Under a wafer polishing head, this ring surrounds a 300 x 0.775 mm wafer and presses the pad flat beside it, taking 700 N sideways from the wafer and 550 N from the pad, in slurry of pH 2 to 11 at 20 to 70 °C that must pass beneath it and drain from inside. With heights from the head-side face, it takes 18 steel inserts (M10 x 1, 9 mm long, collar 12.08 x 2 ±0.015 mm, to stand 0 to 0.08 mm proud) every 20° from 0° on a 330 mm circle, and three 4 mm pins, 5 mm long, at 0°, 120° and 240° on a 351 mm circle. A membrane needs 305 mm clear at height 0, a load cup's cone, 52° to the wear face, is 355 mm wide at a stop 10 mm up, and the wear face lies at 17 mm; we need 2,000 a year.

Slurry, heat and a brittle wafer edge call for unfilled PEEK, turned from tube and then milled. The 301 mm bore leaves the wafer 1 mm. It is upright for 4 mm, more than the 3 mm groove depth plus the wafer's thickness, then flares at 10° to 305.6 mm.

Eighteen slanted grooves, 3.2 mm wide, carry slurry under the 23.5 mm wear band. An upright outer wall of 2.5 mm keeps that band's width constant as it wears. Between the inserts, 18 pairs of flat slots drain the inside. They widen outward and keep at least 2.5 mm of plastic above and below.

Each insert seat is 12 mm wide and 1.96 ±0.025 mm deep, which grips the collar and leaves it 0 to 0.08 mm proud. The tapped hole ends at 12 mm, 2 mm short of the groove floor. The pin slots are 4.1 mm wide but 5.1 mm long radially, so the ring stays centred while PEEK outgrows steel.

The model, in build123d:

```python
"""Ring body."""

from math import radians, tan
from build123d import *

WAFER_D = 300
BORE_D = WAFER_D + 1  # wafer pocket 300, open right through: the pad carries the wafer
BORE_H = 4  # upright wall that stops the wafer
BORE_FLARE = 10  # degrees: room for the head's membrane
HEIGHT = 17
WEAR_D = 348
WEAR_H = 2.5  # upright wall between wear face and taper
TAPER_D = 355  # foot of the taper that centres the ring in the load cup
FLANGE_D = 361
FLANGE_H = 10  # its ledge lands on the load cup
FLANGE_EDGE_R = 0.5
FLARE_D = BORE_D + 2 * (HEIGHT - BORE_H) * tan(radians(BORE_FLARE))
SECTORS = 18
SECTOR_ANGLE = 360 / SECTORS
GROOVE_W = 3.2
GROOVE_DEPTH = 3
GROOVE_SLANT = 44  # degrees to the radius at the bore
GROOVE_START = 4  # degrees from an insert to the groove's inner end
RUN_OUT_W = 6.6  # the floor widens round the corners and runs out on the taper
TIP_R, HEEL_R = 0.8, 3  # on the two pointed and the two blunt corners of each land
EDGE_BREAK = 0.1  # round each land; far under half the wafer's thickness, so that the wafer can't slip beneath
GROOVE_FLOOR = HEIGHT - GROOVE_DEPTH
GROOVE_L = 2 * (WEAR_D - BORE_D)  # open at both ends
SLOT_SPACING = 24.5  # between the two parallel slots of a pair
SLOT_START = SECTOR_ANGLE / 2
MOUTH_L, MOUTH_H, MOUTH_Z = 17.5, 4.5, 4.8
THROAT_L, THROAT_H, THROAT_Z = 14.5, 3, 4.2
MOUTH_DEPTH = 12  # the step lies outside the inserts and falls the way the liquid drains
THROAT_DEPTH = (FLANGE_D - BORE_D) / 2 + 1  # right through the wall
SLOT_STAGES = (MOUTH_L, MOUTH_H, MOUTH_Z, MOUTH_DEPTH), (THROAT_L, THROAT_H, THROAT_Z, THROAT_DEPTH)
INSERT_D, INSERT_PITCH, INSERT_L = 10, 1, 9  # ISO M10 x 1 outside
COLLAR_SEAT_D, COLLAR_H = 12, 2
COLLAR_TOL, COLLAR_SEAT_TOL = 0.015, 0.025  # plus or minus, on the collar's height and its seat's depth
COLLAR_PROUD = COLLAR_TOL + COLLAR_SEAT_TOL  # a screw would jack a sunk insert out of the PEEK
COLLAR_SEAT_DEPTH = COLLAR_H - COLLAR_PROUD
BOLT_CIRCLE_D = 330  # the head's screws
SEAT_CORE_D = INSERT_D - INSERT_PITCH
SEAT_THREAD_DEPTH = INSERT_L + 1.5 * INSERT_PITCH
SEAT_DEPTH = SEAT_THREAD_DEPTH + 1.5 * INSERT_PITCH
PINS, PIN_CIRCLE_D = 3, 351  # radial slots on the head's pins centre the ring, cold or warm
PIN_SLOT_W, PIN_DEPTH = 4.1, 6  # for ISO 2338 pins of 4 mm
PIN_TRAVEL = 1  # radial: PEEK grows more than the steel head
HOLE_CHAMFER = 0.3


def land_outline():
    """One land of the wear face: what two grooves leave between them."""
    with BuildSketch() as wear_face:
        Circle(WEAR_D / 2)
        Circle(BORE_D / 2, mode=Mode.SUBTRACT)
        with PolarLocations(BORE_D / 2, SECTORS, GROOVE_START):
            Rectangle(GROOVE_L, GROOVE_W, rotation=-GROOVE_SLANT, mode=Mode.SUBTRACT)
    with BuildSketch() as land:
        add(wear_face.faces().sort_by(Axis.Y)[-1])
        middle = land.face().center()
        fillet(land.vertices().sort_by_distance(middle)[:2], HEEL_R)
        fillet(land.vertices().sort_by_distance(middle)[-2:], TIP_R)
    return land.face()


with BuildPart() as land:
    extrude(land_outline(), GROOVE_DEPTH)
    chamfer(land.edges().group_by(Axis.Z)[-1], EDGE_BREAK)

with BuildPart() as body:
    # Turned wall, without the lands
    with BuildSketch(Plane.XZ) as section:
        Polygon(
            (FLARE_D / 2, 0),
            (FLANGE_D / 2, 0),
            (FLANGE_D / 2, FLANGE_H),
            (TAPER_D / 2, FLANGE_H),
            (WEAR_D / 2, HEIGHT - WEAR_H),
            (WEAR_D / 2, GROOVE_FLOOR),
            (BORE_D / 2, GROOVE_FLOOR),
            (BORE_D / 2, HEIGHT - BORE_H),
            align=None,
        )
        fillet(section.vertices().group_by(Axis.X)[-1], FLANGE_EDGE_R)
    revolve(axis=Axis.Z)

    # Run-outs of the slurry grooves, and the lands between them
    with BuildSketch(Plane.XY.offset(GROOVE_FLOOR)):
        with PolarLocations(BORE_D / 2, SECTORS, GROOVE_START):
            Rectangle(GROOVE_L, RUN_OUT_W, rotation=-GROOVE_SLANT)
    extrude(amount=GROOVE_DEPTH, mode=Mode.SUBTRACT)
    with Locations((0, 0, GROOVE_FLOOR)), PolarLocations(0, SECTORS):
        add(land.part)

    # Drain slots
    pairs = [Plane(place * Plane.YZ.location) for place in PolarLocations(FLANGE_D / 2, SECTORS, SLOT_START)]
    for length, height, z, depth in SLOT_STAGES:
        with BuildSketch(*pairs):
            with Locations((0, z)), GridLocations(SLOT_SPACING, 0, 2, 1):
                SlotOverall(length, height)
        extrude(amount=-depth, mode=Mode.SUBTRACT)

    # Counterbored, tapped insert seats and the pin slots
    for diameter, depth in (COLLAR_SEAT_D, COLLAR_SEAT_DEPTH), (INSERT_D, SEAT_THREAD_DEPTH), (SEAT_CORE_D, SEAT_DEPTH):
        with BuildSketch():
            with PolarLocations(BOLT_CIRCLE_D / 2, SECTORS):
                Circle(diameter / 2)
        extrude(amount=depth, mode=Mode.SUBTRACT)
    with BuildSketch():
        with PolarLocations(PIN_CIRCLE_D / 2, PINS):
            SlotCenterToCenter(PIN_TRAVEL, PIN_SLOT_W)
    extrude(amount=PIN_DEPTH, mode=Mode.SUBTRACT)
    mounting_face = body.faces().sort_by(Axis.Z)[0]
    chamfer(mounting_face.edges().filter_by(lambda edge: edge.length < BORE_D), HOLE_CHAMFER)

result = body.part
```
